Design the thin infill for the side frame of a tall painted cupboard. The frame's opening is 330 mm from stile to stile and 1,243 mm from bottom rail to top rail. All four members have a groove 4.4 mm wide and 8 mm deep facing the opening, 4 mm in from the outer side. Inside, two crosspieces lie against the infill and can be glued to it. It has to keep the frame square when someone pushes the cupboard's top forward or back with 250 N. Bedroom air changes in dampness through the year, and both faces are seen. At two per cupboard, 400 are needed annually.

A solid board this wide would swell and shrink across the grain, so it could not be glued in all round. Plywood is stable enough to glue, and then it braces the frame. If one panel took the whole 250 N, the shear would be 250/(330 × 4) ≈ 0.2 N/mm².

Stock 4 mm sheet leaves 0.4 mm of play in the groove for glue. The panel is 344 × 1,257 mm, so it enters each groove by 7 mm and stops 1 mm short of the bottom. That keeps a slightly large panel from holding the joints open.

It is a plain rectangle from the panel saw. The grooves hide its cut edges. Both faces are painted, with the edges and glue areas masked.

CAD program (CadQuery, mm):

```python
"""Cupboard panel."""

import cadquery as cq

HEIGHT = 1460
DEPTH = 400
FOOT_H = 75
STEP = 12
MOULD_H = 30
FRONT_T = 40
BACK_T = 18
RAIL_H = 50
PLY, LIP, GROOVE = 4, 4, 8  # side panel, the wood outside it, and the groove's depth
SLACK = 1
BACK_PLY = 12
SILL_Z, TALL_Z = FOOT_H + RAIL_H, HEIGHT - STEP - MOULD_H
BACK_Y = DEPTH - BACK_PLY - BACK_T
SIDE_L = BACK_Y - FRONT_T

TUCK = GROOVE - SLACK  # how far a side panel enters its grooves
top = TALL_Z

panel = cq.Workplane("XY", origin=(LIP, 0, SILL_Z - TUCK)).box(
    PLY,
    SIDE_L + 2 * TUCK,
    top - RAIL_H - SILL_Z + 2 * TUCK,
    centered=(False, True, False),
)

result = panel
```
